Floor of a spray drone's sealed hub; 120 a year, outdoors. Datum: hub centre, y to the nose, mm; r/angle is polar.

1. Surrounding band, inside: 312 to nose, tail and sides; 322 at arms (22.5° + 45°n); 326 at 15° either side of each diagonal; corners R16.
2. Each arm, (along, across): M5 (243/265/287, ±22); 6 mm dowels (254, 22), (276, −22); 14 mm port (278, 0), for an 8 mm hose in its bush or as a drain. In-plane load 5.5 kN hovering, 13 peak.
3. Every 45°: M4 (303, ±68).
4. Legs M6 (±198, ±210/±254); tank M8 (±170, ±100), 980 N.
5. Diagonals: rib tabs 16 x 3 at (296.5, ±50).
6. M4 units: 245/45°, 135°, 225°, 315° and 225/270°, ±38 across; 198/0°, 180° and 190/45°, 225°, ±27. Fan M4 (−25, 200), (25, 250).
7. Press-in standoffs: 7.1 mm at 155 every 45°, 127 every 90°; 4.2 mm at (±53, −92/−24), (4/68, 39/83).
8. Panel fittings: M20 (±88, 20), M12 (0, −268).

Every interface lies in one plane, so this is a flat laser-cut sheet of 6061-T6 with no bends or pockets.

The arms set the thickness. In hover 5.5 kN reaches two 6 mm dowels; their chamfers leave 2.4 mm of contact in 3 mm sheet, so they bear on 2 x 6 x 2.4 = 29 mm², or 190 MPa. The 13 kN peak gives about 450 MPa, beyond yield, so friction under the six M5 screws of each arm has to share it. The dowel holes are cut under size, then reamed to 6 mm through plate and arm root together, with the arms set in a jig. Laser-cut positions are too rough for two dowels an arm, and a clearance hole would let the arm shift before the dowels took load.

The outline stays 0.15 mm inside the band all round, which leaves a bond line. Rib slots are 3.2 x 16.2 mm, 0.2 mm over their tabs. Screws get medium clearance holes, 5.5 mm for M5 and 9 mm for M8. The standoff holes keep the supplier's sizes, since those parts grip the sheet. Black anodising protects it, with the close fits masked.

CAD program (FreeCAD, mm):

```python
"""Lower plate, seen from above. Its underside lies on z = 0, which is 29 mm below the hub's centre."""

import math
import FreeCAD as App
import Part
from FreeCAD import Vector

ARM_COUNT = 8
ARM_STEP = 360 / ARM_COUNT
CLEAR = {3: 3.4, 4: 4.5, 5: 5.5, 6: 6.6, 8: 9}  # clearance holes, ISO 273 medium
PLATE_T = 3
HUB_FLAT, HUB_CORNER = 314, 324  # centre to the rim: at nose, tail and sides, and at an arm
HUB_FACET, FACET_TURN = 328, 15  # two facets run from the arms to a point on each diagonal
RIM_T, RIM_R, RIM_SEAM = 2, 16, 0.15  # the radius inside its bends, and the bond line round each plate
RIM_POSTS = [(303, -68), (303, 68)]
BUS_POST = (4, 7.1, 8, 5.5)
BOARD_POST = (3, 4.2, 12, 5)
PLUS_RING = (116, 138)
MINUS_RING = (144, 166)
PLUS_R, MINUS_R = sum(PLUS_RING) / 2, sum(MINUS_RING) / 2
BUS_SCREWS = [(MINUS_R, ARM_STEP * k) for k in range(ARM_COUNT)] + [(PLUS_R, 90 * k) for k in range(4)]  # radius, angle
BOARD_Y = -54
BOARD_HOLES = [(x, y) for x in (-53, 53) for y in (-38, 30)]
SPRAY_BOARD_AT = (36, 61)
SPRAY_BOARD_HOLES = [(x, y) for x in (-32, 32) for y in (-22, 22)]
FAN_Y = 225
FAN_PITCH = 50
BAY_UNITS = {"Main contactor": [(245, 315), (245, 135)], "Converter": [(245, 45), (245, 225)], "Precharge contactor": [(225, 270)],
             "Battery fuse": [(198, 0), (198, 180)], "Pack sensor": [(190, 45), (190, 225)]}  # radius, angle
UNIT_SIZES = {"Main contactor": (75, 40), "Converter": (46, 24), "Precharge contactor": (40, 32)}  # length, height
UNIT_SCREW_Y = 38
BLOCK_SCREW_Y = 27
RIB_AT = 295
RIB_TAB_Y = 50
RIB_TAB_W = 16
KIT_SOCKETS = [(-88, 20), (88, 20)]
KIT_D = 20
BREATHER_AT = (0, -268)
BREATHER_D = 12
PANEL_PLAY = 0.5
ROOT_ROWS = (243, 265, 287)
ROOT_SCREW_Y = 22
ROOT_LOW_SCREWS = [(x, y) for x in ROOT_ROWS for y in (-ROOT_SCREW_Y, ROOT_SCREW_Y)]
ROOT_PINS, ROOT_PIN = [(254, ROOT_SCREW_Y), (276, -ROOT_SCREW_Y)], (6, 12)  # two dowels in each plate take the arm's moment as shear
ROOT_PORT_X, ROOT_PORT_D = 278, 14  # hose or drain through the underside, behind the bung that shuts the bay
LEG_Y = 232
SADDLE_X = 198
SADDLE_SCREW_Y = 22
HANGERS = [(x, y) for x in (-170, 170) for y in (-100, 100)]


def polar(r, angle):
    return r * math.cos(math.radians(angle)), r * math.sin(math.radians(angle))


def turned_by(points, angle):
    c, s = polar(1, angle)
    return [(x * c - y * s, x * s + y * c) for x, y in points]


def across(width):
    return -width / 2, width / 2


def discs(d, places):
    return [Part.makeCylinder(d / 2, PLATE_T + 2, Vector(x, y, -1)) for x, y in places]


def hub_outline(inset=0.0):
    quarter = [(0, HUB_FLAT), (ARM_STEP / 2, HUB_CORNER), (ARM_STEP - FACET_TURN, HUB_FACET),
               (ARM_STEP + FACET_TURN, HUB_FACET), (1.5 * ARM_STEP, HUB_CORNER)]  # angle each side faces, its reach
    sides = [(90 * k + angle, reach - inset) for k in range(4) for angle, reach in quarter]
    radius = RIM_R + RIM_T - inset
    bends = []
    for (a, reach_a), (b, reach_b) in zip(sides, sides[1:] + sides[:1]):
        turn = (b - a) % 360
        # the bend's centre lies one radius inside both sides
        p, q = reach_a - radius, reach_b - radius
        along = (q - p * math.cos(math.radians(turn))) / math.sin(math.radians(turn))
        centre = Vector(*turned_by([(p, along)], a)[0], 0)
        bends.append([centre + Vector(*polar(radius, a + t), 0) for t in (0, turn / 2, turn)])
    edges = []
    for bend, following in zip(bends, bends[1:] + bends[:1]):
        edges.append(Part.Arc(*bend).toShape())
        edges.append(Part.LineSegment(bend[2], following[0]).toShape())
    return Part.Face(Part.Wire(edges))


def round_the_hub(points, first=ARM_STEP / 2):
    return [p for k in range(ARM_COUNT) for p in turned_by(points, first + k * ARM_STEP)]


SADDLES = [(x, y) for x in (-SADDLE_X, SADDLE_X) for y in (-LEG_Y, LEG_Y)]
SADDLE_SCREWS = [(x, y + s * SADDLE_SCREW_Y) for x, y in SADDLES for s in (-1, 1)]
UNIT_FEET, BLOCK_FEET = ([(0, y) for y in across(2 * half)] for half in (UNIT_SCREW_Y, BLOCK_SCREW_Y))
UNIT_SCREWS = [p for name, places in BAY_UNITS.items() for r, a in places for p in turned_by([(r, y) for _, y in (UNIT_FEET if name in UNIT_SIZES else BLOCK_FEET)], a)]
FAN_SCREWS = [(s * FAN_PITCH / 2, FAN_Y + s * FAN_PITCH / 2) for s in (-1, 1)]
BOARD_POSTS = [(x, BOARD_Y + y) for x, y in BOARD_HOLES] + [(SPRAY_BOARD_AT[0] + x, SPRAY_BOARD_AT[1] + y) for x, y in SPRAY_BOARD_HOLES]
BUS_POSTS = [polar(*s) for s in BUS_SCREWS]
PLATE_PINS = round_the_hub(ROOT_PINS)

plate = hub_outline(RIM_T + RIM_SEAM).extrude(Vector(0, 0, PLATE_T))

holes = discs(CLEAR[5], round_the_hub(ROOT_LOW_SCREWS))
holes += discs(CLEAR[4], round_the_hub(RIM_POSTS, 0))
holes += discs(CLEAR[6], SADDLE_SCREWS)
holes += discs(CLEAR[8], HANGERS)
holes += discs(ROOT_PIN[0], PLATE_PINS)
holes += discs(ROOT_PORT_D, round_the_hub([(ROOT_PORT_X, 0)]))
holes += discs(KIT_D + PANEL_PLAY, KIT_SOCKETS)
holes += discs(BREATHER_D + PANEL_PLAY, [BREATHER_AT])
holes += discs(CLEAR[4], UNIT_SCREWS + FAN_SCREWS)
holes += discs(BOARD_POST[1], BOARD_POSTS)
holes += discs(BUS_POST[1], BUS_POSTS)

slot_t, slot_w = PLATE_T + 0.2, RIB_TAB_W + 0.2
for k in range(4):
    for y in (-RIB_TAB_Y, RIB_TAB_Y):
        slot = Part.makeBox(slot_t, slot_w, PLATE_T + 2, Vector(RIB_AT + PLATE_T / 2 - slot_t / 2, y - slot_w / 2, -1))
        slot.rotate(Vector(0, 0, 0), Vector(0, 0, 1), ARM_STEP + 90 * k)
        holes.append(slot)

result = plate.cut(holes)
Part.show(result)
```
